- Holds one capped 50 mL centrifuge tube on the turning disc of a laboratory mixer. The tube is pushed in toward the disc and pulled out by hand.
- Tube: body 29 to 30 mm, usually 29.3 mm. It lies radially, its axis 30 mm in front of the disc. Its straight part runs from 60 to 147 mm from the disc's centre.
- Disc: 2 mm steel, 280 mm across, with two 3.4 mm holes under the tube's axis, 110 and 123 mm from the centre. The next tube is 45° away.
- Hand force to load or remove: 25 N at most.
- Lengthwise hold: 4 N at least; weight and spin of a full tube pull with about 1 N.
- Tubes may stay in for days.
- Meets leaked samples, 70% ethanol and alkaline washing, at 5 to 40 °C.
- Eight per machine, 24,000 a year.

A tube left in for days rules out plastic arms, which relax. The clip is one strip of 301 spring steel, 25 x 0.8 mm, and 24,000 a year pay for a progressive die.

Flared lips open to about 36 mm and guide the tube in. The waist behind them is 24.7 mm, so each leaf opens (29.3 - 24.7) / 2 = 2.3 mm. The tube then seats in a shallow vee in each leaf, drawn 0.3 mm inside its surface. The tool bends each leaf 1.5° further, about 1 mm at the waist. On a 30 mm tube the peak stress is near 3 x 193,000 x 0.8 x 3.7 / (2 x 40²) = 540 MPa, low for spring-hard strip.

I estimate 19 N a leaf, so with friction of 0.2 the tube slips at 2 x 19 x 0.2 = 7.6 N. Loading should take 18 N and removal 22 N. The tightest clip on a 30 mm tube may need 26 N, just over the limit; all this needs testing.

Bends have 3.2 mm inner radii, four thicknesses, against cracking. Lip corners are rounded for fingers.

The model, in OpenSCAD:

```openscad
// Clip. The origin lies on the disc's front face, midway between the clip's two holes, 116.5 mm from the disc's centre;
// x runs along the tube, z away from the disc.

$fn = 96;

RINGS = [[123, 32], [110, 32], [83, 28], [70, 28]];  // radius and count of the clearance holes for M3
CLIP_PITCH = RINGS[0][0] - RINGS[1][0];
CLIP_W = 25;
CLIP_T = 0.8;
CLIP_BEND = 3.2;
LIP_R = 4;
CLIP_BITE = 0.3;
FLANK = 12;
JAW = 19;
JAW_L = 9.5;
FLARE = 48;
FLARE_L = 8.5;
TUBE_D = 29.3;
TUBE_AXIS = 30;
eps = 0.01;

function reversed(list) = [for (i = [len(list) - 1 : -1 : 0]) list[i]];

function toward(point, length, angle) = point + length * [cos(angle), sin(angle)];

// One skin of a bent sheet: the middle line, rounded to radius and shifted to its left.
function skin(points, radius, shift) =
    let (
        last = len(points) - 1,
        headings = [for (i = [1 : last])
            let (d = points[i] - points[i - 1]) atan2(d.y, d.x)]
    )
    [
        toward(points[0], shift, headings[0] + 90),
        for (i = [1 : last - 1])
            let (
                start = headings[i - 1],
                turn = headings[i] - start,
                r = sign(turn) * radius,
                centre = toward(points[i], r / cos(turn / 2), start + turn / 2 + 90),
                steps = ceil($fn * abs(turn) / 360)
            )
            for (k = [0 : steps])
                toward(centre, shift - r, start + turn * k / steps + 90),
        toward(points[last], shift, headings[last - 1] + 90)
    ];

// Section of a bent sheet: points run along its middle, radius is the inner one.
module folded(points, thickness, radius) {
    middle = radius + thickness / 2;
    polygon(concat(
        skin(points, middle, thickness / 2),
        reversed(skin(points, middle, -thickness / 2))
    ));
}

// Middle line of one leaf, from its root to its lip; flank and jaw press on the tube.
function clip_leaf() =
    let (
        reach = ((TUBE_D + CLIP_T) / 2 - CLIP_BITE) / cos((FLANK + JAW) / 2),
        knee = toward([0, TUBE_AXIS], reach, (JAW - FLANK) / 2),
        root = [knee.x - (knee.y - CLIP_T / 2) * tan(FLANK), CLIP_T / 2],
        waist = toward(knee, JAW_L, 90 + JAW)
    )
    [root, knee, waist, toward(waist, FLARE_L, 90 - FLARE)];

leaf = clip_leaf();

// Waste outside one rounded corner of a lip.
module lip_corner() {
    lip = leaf[len(leaf) - 1];
    translate([CLIP_W / 2, lip.x, lip.y])
        rotate([90 - FLARE, 0, 0])
            linear_extrude(CLIP_T + 2 * eps, center = true)
                difference() {
                    translate([-LIP_R, -LIP_R])
                        square(LIP_R + eps);
                    translate([-LIP_R, -LIP_R])
                        circle(LIP_R);
                }
}

module clip() {
    difference() {
        rotate([90, 0, 90])
            linear_extrude(CLIP_W, center = true)
                folded(concat([for (p = reversed(leaf)) [-p.x, p.y]], leaf), CLIP_T, CLIP_BEND);

        for (mx = [0, 1], my = [0, 1])
            mirror([mx, 0, 0])
                mirror([0, my, 0])
                    lip_corner();

        for (x = [-CLIP_PITCH / 2, CLIP_PITCH / 2])
            translate([x, 0, -eps])
                cylinder(h = CLIP_T + 2 * eps, r = 3.4 / 2);
    }
}

clip();
```
